Low on the front of a laboratory instrument, a contrasting strip continues the panels above it, so its ends must follow their edge line: y = ±(184 - 0.19 x (325 - z)) mm, with y from the centre plane and z from the bench. It sits on a fascia 3 mm thick whose face runs from about z 29.4 to 87.4 and bows back, at z 58, by 6.4 mm at y ±90 and 14 mm at y ±133 (there 14.8 mm at the lower edge and 13.4 mm at the upper), with two 4.3 mm holes at y ±90, z 58; a lowered door passes over the strip's front at z 87.3. Each year 600 are needed, self-extinguishing, to be wiped with 70% ethanol and to take the knocks of a bench.

A strip in a second colour is simplest as its own moulding, laid on the fascia and bonded. PC-ABS V0 is self-extinguishing and tough enough for knocks; ethanol on it remains to be tested.

The back takes the fascia's bow, so the bond has an even gap, and the wall is 3 mm throughout. At its ends the strip runs from z 29.5 to 87, which leaves at least 0.3 mm under the lowered door. Its slanted ends follow the given line, so it is 256 mm wide at the bottom and 278 mm at the top.

Two 4 mm pegs on the back place it while the adhesive sets. In 4.3 mm holes they have 0.15 mm all round, so the 180 mm between them may be wrong by 0.3 mm. They reach about 4.5 mm back, through the 3 mm fascia. Solid 4 mm pegs behind a 3 mm wall are likely to leave sink marks on the front, so each has a 2 mm hole up its middle, as deep as the peg is long, which leaves it a 1 mm wall.

The pegs, their holes and the strip's edges have 1 degree of draft, without which they would drag in the mould. It takes 0.08 mm a side off the pegs' tips. The mould opens straight to the front, and with its bow the strip is 17.6 mm deep that way, so the top and bottom edges lose 0.3 mm at the middle of the front. The slanted ends are only 4 mm deep and lose less than 0.1 mm.

The model, in build123d:

```python
"""Lower trim."""

from functools import cache
from build123d import *

HALF = 196
BOTTOM = 28.5
TOP = 325
NOSE = -55
CORNER_TOP = -39
CORNER_BOTTOM = -22
WALL = 3
DRAFT = 1
PALE_TOP = 184
PALE_SLOPE = 0.19
GROOVE_LOW = 93
TRIM_PEGS = [(-90, 58), (90, 58)]
FRONT = (-1, 0, 0)
ON = (Align.CENTER, Align.CENTER, Align.MIN)
CUT = Mode.SUBTRACT


def facing(way, *points):
    """Places whose z points that way."""
    return [Plane(p, x_dir=(0, 1, 0) if way[0] else (1, 0, 0), z_dir=way).location for p in points]


def pale_half(z):
    return PALE_TOP - PALE_SLOPE * (TOP - z)


@cache
def bow(inset):
    """All that lies behind the bezel's face, moved inward by inset."""
    with BuildPart() as body:
        for z in (0, 350):
            corner = CORNER_BOTTOM + (CORNER_TOP - CORNER_BOTTOM) * (z - BOTTOM) / (TOP - BOTTOM)
            edge = NOSE + (corner - NOSE) * 1.21 + inset
            with BuildSketch(Plane.XY.offset(z)):
                with BuildLine():
                    ThreePointArc((edge, -1.1 * HALF), (NOSE + inset, 0), (edge, 1.1 * HALF))
                    Polyline((edge, 1.1 * HALF), (40, 1.1 * HALF), (40, -1.1 * HALF), (edge, -1.1 * HALF))
                make_face()
        loft(ruled=True)
    return body.part


@cache
def pale(low, high, inset=0, left=None, right=None, taper=0):
    """A prism on the pale trapezoid between two heights; left or right replace a slanted side."""
    points = [(side if side else s * (pale_half(z) - inset), z) for side, s, z in ((right, -1, low), (left, 1, low), (left, 1, high), (right, -1, high))]
    with BuildPart() as body:
        with BuildSketch(Plane.YZ.offset(1)):
            Polygon(*points, align=None)
        extrude(amount=-100, taper=taper)
    return body.part


with BuildPart() as pegs:
    with Locations(*facing(FRONT, *[(-44, *p) for p in TRIM_PEGS])):  # drafted, 4 across at the root, and cored to the strip's back
        Cone(1.92, 2.44, 30, align=ON)
        Cone(1, 0.48, 30, align=ON, mode=CUT)
    add(bow(-1), mode=Mode.INTERSECT)
with BuildPart() as trim:
    add(pale(BOTTOM + 0.28, GROOVE_LOW - 5.28, -0.73, taper=DRAFT))  # starts 0.72 larger all round; the draft brings it to size at the back of its ends
    add(bow(-WALL), mode=Mode.INTERSECT)
    add(bow(0), mode=CUT)
    add(pegs.part)

result = trim.part
```
